- Upright cam that moves two yokes in a zoom microscope over 640 degrees.
- Datum: housing floor, z up. Bearings: 6 mm hole from z -4 to 0; 8 mm holes at z 104 to 109 and 129 to 133.5.
- Yokes: 16 mm bore, 3 mm follower pins at -y, tips 6.3 mm from the axis. The cam turns clockwise, seen from above.
- At turn t: a = 1.96^(t/320 - 1), h = 1 + 0.2(a + 1/a - 2), b = h ± √(h² - 1), plus when a > 1. Pin heights: lower 24.1 + 17.93(1 - 1/a), upper 122.5 - 44.83b.
- Springs press the lower pin down and the upper one up, with at most 2.6 N.
- A gear with a 5 mm D-hole, flat 1.53 mm from the axis and at +x when t = 0, stands on the cam from z 133.9. A cross shaft's underside lies at z 152.5.
- Mills have no rotary axis.
- 2,000 a year.

Without a rotary axis on the mills, the tracks are cut on the lathe as short threads of changing lead. Free-cutting brass C360 suits that, and it runs well against steel pins in grease.

The upper track is steepest at full turn: 5.4 mm a radian at 6.6 mm radius, a slope of 0.82 or 39 degrees. There a 3 mm pin takes 3 x √(1 + 0.82²) = 3.9 mm of height. Both tracks are therefore 4.15 mm high, and their middle is shifted so that each pin rests on the flank its spring chooses. They run 32 degrees past each end. The shift takes up all the play on that flank, and the cam's shoulder stands on the housing floor, at z 0. With a shift 0.08 mm short and a shoulder 0.05 mm higher, which would sink onto the floor, the lower pin would settle 0.13 mm below its height and the upper one 0.03 mm above.

The body is 15.96 mm across for the yokes. Tracks go down to 12 mm, which clears the pin tips by 0.3 mm and leaves a stiff core.

The journals are 5.96 and 7.96 mm. Above them a 4.96 mm end with a milled flat takes the gear and stops at z 145.5, below the cross shaft.

CAD program (build123d, mm):

```python
"""Zoom cam. The housing floor, z 0 in the brief, lies at z -100 here."""

from math import cos, hypot, radians, sqrt
from build123d import *

CUT = Mode.SUBTRACT
EDGE = 0.3
PLAY = 0.04
HOUSING_Z = -104
FLOOR_Z = -100
DECK_Z = 4
STEREO = 5
ZOOM_Z = 55.5
ZOOM_TURN = 320
CAM_D = 16
TRACK_W = 4.15
TRACK_ROOT = 12
FOLLOWER_D = 3
FOLLOWER_TIP = 6.3
CAM_FLAT = 1.5
CAM_TEETH = 14
SHAFT_TEETH = 28
CAM_TOP = ZOOM_Z - 10
CAM_TURN = ZOOM_TURN * SHAFT_TEETH // CAM_TEETH
VARIATOR_F, COMPENSATOR_F, VARIATOR_Z, VARIATOR_M = 18, 45, -76, 1.96  # at mid zoom both work at 1:1
SHELF_TOP = 33.5
CAM_SHOULDER = SHELF_TOP + 0.4
YOKE_SLOT, DRIVE_PIN = (11, 3.2), 3  # from x, wide
PRESSED = (-1, 1)  # the springs push the variators down and the compensators up


def groups(turn):
    """Heights of variator and compensator that keep the image still, at so many degrees of the cam."""
    a = VARIATOR_M ** (2 * turn / CAM_TURN - 1)
    half = 1 + VARIATOR_F * (a + 1 / a - 2) / COMPENSATOR_F / 2
    b = half + sqrt(half * half - 1) * (1 if a > 1 else -1)
    return [VARIATOR_Z + along * cos(radians(STEREO)) for along in (VARIATOR_F * (1 - 1 / a), COMPENSATOR_F * (3 - b) - 2 * VARIATOR_F)]


def yoke_z(k, turn):
    """Height of a yoke's follower pin. The lens carriers hang in the yoke's slots by drive pins, which lie on one side of them."""
    return groups(turn)[k] - PRESSED[k] * (YOKE_SLOT[1] - DRIVE_PIN) / 2


def track(k, turn):
    """The middle of a cam track; the springs keep its follower on one flank."""
    slope = (groups(turn + 1)[k] - groups(turn - 1)[k]) / radians(2) / (FOLLOWER_TIP + EDGE)
    return yoke_z(k, turn) - PRESSED[k] * (TRACK_W - FOLLOWER_D * hypot(1, slope)) / 2


TRACK_TURNS = range(-32, CAM_TURN + 33, 16)


def turned(z, outside, inside=(), edge=EDGE):
    """Revolves steps (diameter, up to z) that start at z; a pair of diameters is a cone. Outside corners are chamfered."""
    def steps(rows, z):
        for d, top in rows:
            d0, d1 = d if isinstance(d, tuple) else (d, d)
            yield from (Vector(d0 / 2, z), Vector(d1 / 2, top))
            z = top
    ring = [*steps(outside, z), *list(steps(inside or [(0, outside[-1][1])], z))[::-1]]
    ring, points = [p for p, q in zip(ring, ring[1:] + ring[:1]) if p != q], []
    for a, p, b in zip(ring[-1:] + ring, ring, ring[1:] + ring[:1]):
        u, v = (p - a).normalized(), (b - p).normalized()
        sharp = edge and p.X and u.cross(v).Z > 0.99 and min((p - a).length, (b - p).length) > 2.5 * edge
        points += [p - u * edge, p + v * edge] if sharp else [p]
    with BuildSketch(Plane.XZ) as section:
        Polygon(*points, align=None)
    revolve(section.sketch, Axis.Z)


def block(x0, x1, y0, y1, z0, z1, mode=Mode.ADD):
    with Locations(((x0 + x1) / 2, (y0 + y1) / 2, (z0 + z1) / 2)):
        Box(abs(x1 - x0), abs(y1 - y0), abs(z1 - z0), mode=mode)


def groove(height, turns, root, width):
    """A square helical groove; height gives its middle at each angle. The tool's run-outs are left off"""
    loft([Plane.XZ.rotated((0, 0, t)) * Pos(root / 2 + 1.5, height(t)) * Face.make_rect(3, width) for t in turns], mode=CUT)


def cam_blank():
    with BuildPart() as blank:
        turned(HOUSING_Z + 0.3, [(6 - PLAY, FLOOR_Z), (CAM_D - PLAY, DECK_Z - 0.4), (8 - PLAY, CAM_SHOULDER), (5 - PLAY, CAM_TOP)])
    return blank.part


with BuildPart() as cam:
    add(cam_blank())
    for k in (0, 1):  # cut on the lathe as short threads of changing lead
        groove(lambda t: track(k, t + 90), [t - 90 for t in TRACK_TURNS], TRACK_ROOT, TRACK_W)
    block(CAM_FLAT, 3, -3, 3, CAM_SHOULDER, CAM_TOP, CUT)

result = cam.part
```
